A folded prosthetic knee comes to rest with two steel flanges lying on two flat aluminium lands, and a bumper beside each land softens the arrival. Each one sits in a round hole 4 mm across and 5.4 mm deep, measured from the plane of the lands, with its centre 8.5 mm from the pivot the flange turns about. Round the hole's mouth the metal is relieved 1.3 mm below that plane. The lands carry the full stop load of about 16 kN, and the bumper must survive being shut in under the flange. Sweat and rain get in. Two per knee makes 1,000 a year.

With the hole given, the length is what decides how the stop feels. I make the plug 6 mm long, so it stands 0.6 mm above the lands. The flange first touches the plug's edge nearest the pivot, 6.5 mm out, and that is 0.6 / 6.5 rad, or 5 degrees, before coming to rest.

The lands then stop the flange, so however hard the wearer sits, the plug is shortened by no more than 0.6 mm. Rubber keeps its volume, and the relief round the mouth gives it somewhere to bulge. Below the relief the hole holds it all round, so the 0.6 mm comes out of the 0.6 + 1.3 = 1.9 mm that stands free, nearly a third. TPU bears that without tearing, though long kneeling will leave it with some set.

A plain 4 mm cylinder of TPU is enough. It is cut to length from cord and glued into the hole. It has no head or step, and either end can go in first.

The model, in FreeCAD:

```python
"""Flexion bumper. z = 0 is the end on the hole's floor; the plane of the lands is at z = 5.4."""

import FreeCAD as App
import Part
from FreeCAD import Vector

FLEX_PAD_D = 4
FLEX_PAD_L = 6

outer = FLEX_PAD_D
length = FLEX_PAD_L

result = Part.makeCylinder(outer / 2, length)
Part.show(result)
```
